- Carries a robot's wrist and its two motors; rolls about its own length.
- Datum: wrist centre.
- Rear: a turned hub at 388 mm, spigot 120 × 20 mm, eight M5 on 131 mm.
- Right: a bend gear with 79 mm flange, 63 mm pilot and eight M4 on 71 mm; its flange seats at 67 mm. Left: a 52 × 7 mm bearing, outer face at 78 mm.
- The wrist reaches 40 mm right at the bend gear, 53 mm right at its nose, and 65 mm left. With its torch mount it sweeps 185 mm to the rear.
- Two 40 mm square motors, 105 mm long, lie crosswise and drive outward by belts, on centres of 300 mm (right) and 250 mm (left).
- A fixed 38 mm tube comes in along the roll axis, to 208 mm. A bush of 44 mm seals it.
- Belt covers: twelve M4 a side. Motor plates: two M4 each, 72 mm apart. An 8 mm pin in each side, 254 mm back and 11 mm below the roll axis, holds the motors' leads.
- Torque: roll 75 N m, bend 56 N m peak. Tool 12 kg.
- Welding dust.
- 30 a year.

A fork in front, a closed motor room behind and a round root make a hollow shape that would waste most of a milled block. At 30 a year a sand mould with one core suits it. A356 keeps the weight off the joints behind.

The fork is open to 205 mm, clear of the 185 mm sweep. Its right prong is 22 mm thick: 11 mm of recess for the gear's flange and 11 mm behind for its threads. That leaves 78 − 22 − 53 = 3 mm to the wrist's nose. The left prong thins to 10 mm beside the wrist, which leaves 3 mm to the wrist and still holds the 7 mm bearing.

Both motors sit 44 mm above the roll axis, where their housings pass the tube by 44 − 20 − 19 = 5 mm. Their belt centres put them 51 mm apart lengthwise, so two 105 mm motors overlap in a room 136 mm wide.

Both sides are milled flat at ±78 mm, as seats for the belt covers. Cast faces lean 1.5°.

The part in FreeCAD (millimetres):

```python
"""Forearm."""

import math
import FreeCAD as App
import Part
from FreeCAD import Vector

X, Y, Z = Vector(1, 0, 0), Vector(0, 1, 0), Vector(0, 0, 1)
SIDES = (-1, 1)
CENTRE = [(0, 0)]
PITCH = {4: 0.7, 5: 0.8}
DRAFT, LEAD_IN, TAP_RUN_OUT = 1.5, 0.5, 3  # degrees; chamfer of seats; pitches
SNUG = 0.01


def polar(r, degrees):
    return r * math.cos(math.radians(degrees)), r * math.sin(math.radians(degrees))


def bolt_circle(d, count, start=0):
    return [polar(d / 2, start + 360 * k / count) for k in range(count)]


def oblong(x0, x1, y0, y1, r):
    """The corner circles of a rounded rectangle."""
    return [(x0 + r, y0 + r, r), (x1 - r, y0 + r, r), (x1 - r, y1 - r, r), (x0 + r, y1 - r, r)]


def facing(way, x=0, y=0, z=0):
    """A face through a point that looks along way; its x is the piece's x, or the piece's y if it looks along x."""
    across = Y if abs(way.x) > 0.99 else X
    return App.Placement(Vector(x, y, z), App.Rotation(across, way.cross(across), way, "ZXY"))


def up(z):
    return App.Placement(Vector(0, 0, z), App.Rotation())


FOREARM = 640
BEND_GEAR_D, BEND_GEAR_PILOT = 79, 63
BEND_GEAR_CASE_HOLES = bolt_circle(71, 8, 22.5)
BARREL_FRONT = 250
FOREARM_ROOT = BARREL_FRONT + 2
ROLL_HUB_PILOT = 120
ROLL_HUB_DEEP = 20
ROLL_RIM_POINTS = bolt_circle(131, 8)
ROOT_X = FOREARM_ROOT - FOREARM
ROOT_R = 77.5
FORK_SIDE = 78
FOREARM_OUTLINE = [(0, 0, 52), (-260, -422, 500), (-356, 64, 14), (-356, -17, 14), (-190, -431, -400)]
COVER_POINTS = [(-360, 68), (-283, 72), (-195, 67.5), (-123, 59.5), (-51, 52), (40, 22), (32, -33), (-59, -37.5), (-123, -29.5), (-196, -25), (-281, -25), (-360, -21)]
FORK_PLAN = [(-370.3, -83, 4), (60, -83, 4), (60, -56, 4), (-205, -56, 44), (-205, 52, 44), (-140, 52, 20), (-116, 68, 20), (60, 68, 4), (60, 83, 4), (-370.3, 83, 4)]
ROOM_FRONT = -214
MOTOR_ROOM = oblong(-358, ROOM_FRONT, -23, 70, 10)
WRIST_MOTOR_Z, BELT_SPAN = 44, {-1: 300, 1: 250}  # right side: bend, left side: twist
WRIST_MOTOR = {s: facing(Y * s, -math.sqrt(span ** 2 - WRIST_MOTOR_Z ** 2), s * FORK_SIDE, WRIST_MOTOR_Z) for s, span in BELT_SPAN.items()}
FORK_FACE = {s: facing(Y * s, y=s * FORK_SIDE) for s in SIDES}
COVER_SCREWS = {s: [(x, -s * z) for x, z in COVER_POINTS] for s in SIDES}
THIN_POINTS = [p for p in COVER_SCREWS[1] if p[0] > -116]  # on the left prong
MOTOR_PLATE_POINTS = [(-36, 0), (36, 0)]
ROLL_SEAT = facing(-X, ROOT_X)
PIVOT_BEARING = (40, 52, 7)
GUIDE_HOLE = Part.makeCylinder(44 / 2, 14, Vector(ROOM_FRONT, 0, 0), X)


def tangents(circles):
    """For each circle of a counter-clockwise outline: where the outline meets it, the middle of its arc, and where it leaves. A negative radius is hollow."""
    normals = []
    for (x0, y0, r0), (x1, y1, r1) in zip(circles, circles[1:] + circles[:1]):
        normals.append(math.degrees(math.atan2(y1 - y0, x1 - x0) - math.acos((r0 - r1) / math.hypot(x1 - x0, y1 - y0))))
    arcs = []
    for k, (x, y, r) in enumerate(circles):
        turn = (normals[k] - normals[k - 1]) % 360 - (360 if r < 0 else 0)
        arcs.append([Vector(x, y, 0) + Vector(*polar(r, normals[k - 1] + turn * share), 0) for share in (0, 0.5, 1)])
    return arcs


def round_circles(circles):
    """A wire of arcs and their common tangents; a circle without a radius is a sharp corner."""
    arcs = tangents(circles)
    edges = []
    for k, (start, middle, end) in enumerate(arcs):
        edges.append(Part.LineSegment(arcs[k - 1][2], start).toShape())
        if circles[k][2]:
            edges.append(Part.Arc(start, middle, end).toShape())
    return Part.Wire(edges)


def cornered(corners):
    """The circles of an outline through corners (x, y) or (x, y, radius)."""
    points = [Vector(c[0], c[1], 0) for c in corners]
    circles = []
    for k, corner in enumerate(corners):
        r = corner[2] if len(corner) == 3 else 0
        back = (points[k - 1] - points[k]).normalize()
        ahead = (points[(k + 1) % len(points)] - points[k]).normalize()
        turn = ahead.cross(back).z
        centre = points[k] + (back + ahead) * (r / abs(turn))
        circles.append((centre.x, centre.y, math.copysign(r, turn)))
    return circles


def prism(circles, z0, z1, at):
    face = Part.Face(round_circles(circles)).translated(Vector(0, 0, z0))
    return face.extrude(Vector(0, 0, z1 - z0)).transformed(at.toMatrix())


def lathe(profile, at):
    """A round body about the z of at; the profile's corners are (radius, height)."""
    face = Part.Face(round_circles(cornered(profile))).rotated(Vector(0, 0, 0), X, 90)
    return face.revolve(Vector(0, 0, 0), Z, 360).transformed(at.toMatrix())


def flat(face):
    """A whole side of a piece, face-milled down to this plane."""
    return [Part.makeCylinder(1000, 20).transformed(face.toMatrix())]


def window(face, circles, depth):
    """A milled pocket or window below a face; its outline runs round circles (x, y, radius)."""
    return [prism(circles, -depth, 0, face)]


def bore(kind, face, d, depth, points=CENTRE):
    """Round machined features at points of a face whose z points out of the metal.
    kind: drill, tap (blind), tap through, pocket, or seat (a fit with a lead-in)."""
    r, floor = d / 2, -depth
    wall = [(r, 0), (r, floor)]
    if kind == "tap":
        wall += [(r - PITCH[d] / 2, floor), (r - PITCH[d] / 2, floor - TAP_RUN_OUT * PITCH[d])]
    if kind == "seat":
        wall[:1] = [(r + LEAD_IN, 0), (r, -LEAD_IN)]
    profile = [(0, 0), *wall, (0, wall[-1][1])]
    return [lathe(profile, face * App.Placement(Vector(x, y, 0), App.Rotation())) for x, y in points]


def forearm_outside():
    body = prism(FOREARM_OUTLINE, -FORK_SIDE - 4.7, FORK_SIDE + 4.7, facing(-Y))
    plan = cornered(FORK_PLAN)
    sections = []
    for z in (-60, 0, 85):
        inset = abs(z) * math.tan(math.radians(DRAFT)) + 0.1
        sections.append(round_circles([(x, y, r - inset) for x, y, r in plan]).translated(Vector(0, 0, z)))
    body = body.common(Part.makeLoft(sections, True, True))
    body = body.fuse(lathe([(0, ROOT_X - 10), (ROOT_R, ROOT_X - 10), (ROOT_R, ROOT_X + 20, 4), (62, ROOT_X + 32, 20), (26, ROOT_X + 85), (0, ROOT_X + 85)], facing(X)))
    return body.cut(Part.makeBox(50, 80, 8.2, Vector(ROOT_X - 10, -40, -80)))  # flat for the vise


def forearm_core():
    side = FORK_SIDE - 10
    room = prism(MOTOR_ROOM, -side, side, facing(-Y))
    room = room.makeFillet(3, [e for e in room.Edges if abs(abs(e.CenterOfMass.y) - side) < 0.001])
    channel = lathe([(0, ROOT_X - 50), (31, ROOT_X - 50), (31, ROOT_X + 26), (25, ROOT_X + 36), (25, ROOM_FRONT), (0, ROOM_FRONT)], facing(X))
    return room.fuse(channel).removeSplitter()


piece = forearm_outside().cut(forearm_core())

# Faces and bores in turn
faces_and_bores = []
for s in SIDES:
    faces_and_bores += [flat(FORK_FACE[s]), window(WRIST_MOTOR[s], oblong(-30, 30, -21, 21, 7), 14)]
faces_and_bores += [
    bore("pocket", FORK_FACE[-1], BEND_GEAR_D + 1, 11),
    bore("seat", FORK_FACE[-1] * up(-11), BEND_GEAR_PILOT, 12),
    bore("seat", FORK_FACE[1], PIVOT_BEARING[1] - SNUG, PIVOT_BEARING[2]),
    bore("pocket", FORK_FACE[1] * up(-7), 48, 4),
    flat(ROLL_SEAT),
    bore("seat", ROLL_SEAT, ROLL_HUB_PILOT, ROLL_HUB_DEEP + 1),
]
for tools in faces_and_bores:
    piece = piece.cut(tools)

# then all the small holes
holes = []
for s in SIDES:
    holes += bore("tap", FORK_FACE[s], 4, 9, [p for p in COVER_SCREWS[s] if s < 0 or p not in THIN_POINTS])
    holes += bore("tap", WRIST_MOTOR[s], 4, 9, MOTOR_PLATE_POINTS)
holes += bore("tap through", FORK_FACE[1], 4, 10, THIN_POINTS)
holes += bore("tap through", FORK_FACE[-1] * up(-11), 4, 11, BEND_GEAR_CASE_HOLES)
holes += bore("tap", ROLL_SEAT, 5, 10, ROLL_RIM_POINTS)
holes.append(GUIDE_HOLE)
for s in SIDES:  # tie bars
    holes += bore("drill", facing(Y * s, -254, s * FORK_SIDE, -11), 8, 11)
for k in range(4):  # spare threads for a cable guide, which screws keep clean
    holes += bore("tap", App.Placement(Vector(ROOT_X + 6, 0, 0), App.Rotation(X, 9 * k - 79)) * up(ROOT_R), 4, 7.5)
piece = piece.cut(holes)

result = piece
Part.show(result)
```
